One design is wanted for three places on a switch's 8 mm square shaft (corners 1 mm), as bearing and spacer.

- Two 3 mm cranks sit on the shaft at 62 mm pitch. One sleeve stands on the front of each. The third, turned round, fills the space from the front crank back to the rear sleeve. The next part ahead of the front sleeve starts 29.6 mm from its crank.
- Measured from a crank's front face, the sleeve turns in steel plates: a 13.2 mm bore at 3.5 to 5.5 mm, and a 13.5 mm bore at 21.5 to 23.5 mm. A link with a 13.5 mm slot slides past at 0.3 to 3.3 mm.
- Room: 7 mm radius as far as the front plate, 11 mm beyond it. Round the third sleeve, a slider leaves only 7.6 mm radius from 1.3 to 9.3 mm behind the front crank.
- It is dropped through both plates from the front before the shaft is there, and mustn't fall through.
- The crank loads the shaft with 640 N sideways.
- It must bond the shaft electrically to the plates.
- Greased, 8,000 operations; 60,000 a year.

Two sleeves and one crank fill the 62 mm pitch, so a sleeve is (62 - 3) / 2 = 29.5 mm long. That lets the same piece serve all three places.

It has to conduct, and it needs a square hole through its whole length. Zinc die casting gives both without machining, and 60,000 a year pays for the die.

The casting needs draft, and I let the bearings use it. The journal tapers from 13.3 mm under the flange to 12.8 mm at its tip, so it runs with 0.2 to 0.3 mm of play in both the 13.5 and the 13.2 mm bore. Two cores form the square and meet half way along the journal. There it measures 8.1 mm, and it widens toward both ends.

A 16 mm flange, 5.5 mm thick, catches on the front plate and keeps the sleeve from dropping through.

The crank overhangs the rear bore, which takes 640 x 24 / 18 = about 850 N. Over 12.9 x 2 mm that is 33 MPa, on a greased joint that turns slowly.

The part in build123d (millimetres):

```python
"""Sleeve. Bearing and spacer on the square shaft, which it bonds to the frame; z = 0 is the flange's inner face."""

from math import radians, tan
from build123d import *

DRAFT = 0.6  # degrees, on every wall along the axis
SLOPE = tan(radians(DRAFT))
DECK_PITCH = 62
SQUARE, SQUARE_R, JOURNAL, FLANGE = 8, 1, 13, 16
THICK = 3
SLEEVE_LENGTH, SLEEVE_FLANGE = (DECK_PITCH - THICK) / 2, 5.5


def drafted(z0, z1, mode=Mode.ADD):
    """Extrudes the last sketch from z0 to z1; it narrows by the die's draft on the way."""
    solid = extrude(amount=abs(z1 - z0), taper=DRAFT, mode=Mode.PRIVATE)
    add((solid if z1 > z0 else solid.mirror(Plane.XY)).moved(Pos(0, 0, z0)), mode=mode)


def square_hole(play, mode=Mode.SUBTRACT):
    RectangleRounded(SQUARE + play, SQUARE + play, SQUARE_R, mode=mode)


def square_core(mouth, parting):
    """One half of the shaft's bore in the casting: it fits at the parting, and widens to its mouth."""
    with BuildPart() as core:
        with BuildSketch():
            square_hole(0.1 + 2 * SLOPE * abs(mouth - parting), Mode.ADD)
        drafted(mouth, parting)
    add(core.part, mode=Mode.SUBTRACT)


tip = SLEEVE_FLANGE - SLEEVE_LENGTH
with BuildPart() as sleeve:
    with BuildSketch():
        Circle(FLANGE / 2)
    drafted(0, SLEEVE_FLANGE)
    with BuildSketch():
        Circle(JOURNAL / 2 + 0.15)
    drafted(0, tip)
    square_core(SLEEVE_FLANGE, tip / 2)
    square_core(tip, tip / 2)

result = sleeve.part
```
